- Holds an ink cartridge in a print head; opened by thumb, without tools. 400 a year.
- Datum: axis of a 3 mm steel pin; forward and up.
- The bay is 19.4 mm wide. Its rear wall is 8.5 mm behind the pin, its floor 10 mm below.
- The cartridge's top lies 4.5 mm above the pin. A ridge on it has an upright front face 18 mm ahead of the pin, from 4.5 to 7 mm up, and peaks at 10 mm, 12 to 14 mm ahead.
- Springs push the cartridge forward against the latch with 30 N, up to 40 N.
- Open, the latch must stand 45 degrees up and stay there. A sprung 3 mm ball in the right cheek, 2.5 mm behind the pin and 6 mm above it, can hold it.
- Ink and alcohol reach it.

The cartridge's own thrust can do the locking. The tooth hooks over the ridge about 6 mm above the pin, so 30 N forward gives 180 N mm that turns the latch shut. To open it, the thumb must first push the cartridge back a little.

The lever runs 52 mm forward. Its tip stands 12.5 mm above the cartridge, room for a finger, with a 9 mm boss and four grooves for grip. Behind the pin a flat heel, 8.5 mm from the axis, meets the rear wall at 45 degrees and ends the swing. Two dimples 45 degrees apart take the ball, shut and open.

Acetal slides on the steel pin without grease and stands ink and alcohol. Under 40 N the neck behind the tooth, 19.2 × 6 mm at its thinnest, sees about 4 MPa, low enough to keep creep small. At 400 a year I mill it from green sheet rather than pay for a mould; the colour shows the user what to lift.

CAD program (CadQuery, mm):

```python
"""Latch. The origin lies on the pin's axis, at the middle of the latch's width; x points right, y backward and z up.

CARTRIDGE_BACK, CARTRIDGE_TOP, RIDGE, PIVOT and RECESS_Y are measured from the lower rear edge of the print head's housing instead.
"""

from math import cos, radians, sin
import cadquery as cq

CARTRIDGE_BACK = -38
CARTRIDGE_TOP = 101.5
RIDGE = [(CARTRIDGE_BACK, 103), (-44, 107), (-46, 107), (-50, 104), (-50, CARTRIDGE_TOP)]
PIVOT = (-32, 97)
PIN_D = 3
LATCH_W = 19.2
LATCH_R = 5
LATCH_L = 52
LATCH_OPEN = 45
RECESS_Y = -23.5
TOOTH_Y, TOOTH_Z, HEEL = RIDGE[-1][0] - PIVOT[0], CARTRIDGE_TOP - PIVOT[1], (RECESS_Y - PIVOT[0]) / sin(radians(LATCH_OPEN))
LEVER_TOP, THROAT_Z = 21, 12.5
LATCH_CORNERS = [(LATCH_R, -LATCH_R, 4.9), (6.5, HEEL - 6.5, 3), (-5.5, HEEL + 5.5, 3.5), (-30, LEVER_TOP, 3), (-LATCH_L, LEVER_TOP, 1), (-LATCH_L, LEVER_TOP - 4, 1),  # hub, heel and lever
                 (TOOTH_Y - 6, TOOTH_Z, 1), (TOOTH_Y, TOOTH_Z, 1.5), (TOOTH_Y, THROAT_Z, 3.5), (-11, THROAT_Z, 3.5), (-LATCH_R, 7.5, 3.5), (-LATCH_R, -LATCH_R, 4.9)]  # tooth and throat
BOSS_Y, BOSS_D, BOSS_H = -42, 9, 4
FLUTE_W, FLUTE_DEPTH, FLUTES = 2.381, 1, [(k * x, end) for x, end in ((2.3, -48), (6.9, -32)) for k in (-1, 1)]  # grooves between the lever's ribs: x, and y of the rear end
DETENT_ARM = 6.5
DETENT_HOLE = 2.4
DETENTS = [(k * DETENT_ARM * sin(radians(LATCH_OPEN / 2)), DETENT_ARM * cos(radians(LATCH_OPEN / 2))) for k in (1, -1)]  # shut and open


latch = cq.Workplane("YZ").polyline([c[:2] for c in LATCH_CORNERS]).close().extrude(LATCH_W / 2, both=True)
for y, z, radius in LATCH_CORNERS:
    latch = latch.edges(cq.selectors.NearestToPointSelector((0, y, z))).fillet(radius)

boss = cq.Workplane("XY", origin=(0, BOSS_Y, LEVER_TOP)).circle(BOSS_D / 2).extrude(BOSS_H).edges(">Z").chamfer(1)
latch = latch.union(boss)

for x, end in FLUTES:
    flute = (
        cq.Workplane("XY", origin=(x, -LATCH_L, LEVER_TOP))
        .slot2D(2 * (end + LATCH_L) + FLUTE_W, FLUTE_W, 90)
        .extrude(-FLUTE_DEPTH)
    )
    latch = latch.cut(flute)

pin_hole = cq.Workplane("YZ").circle((PIN_D + 0.1) / 2).extrude(LATCH_W, both=True)
detents = cq.Workplane("YZ", origin=(LATCH_W / 2, 0, 0)).pushPoints(DETENTS).circle(DETENT_HOLE / 2).extrude(-DETENT_HOLE)

result = latch.cut(pin_hole).cut(detents)
```
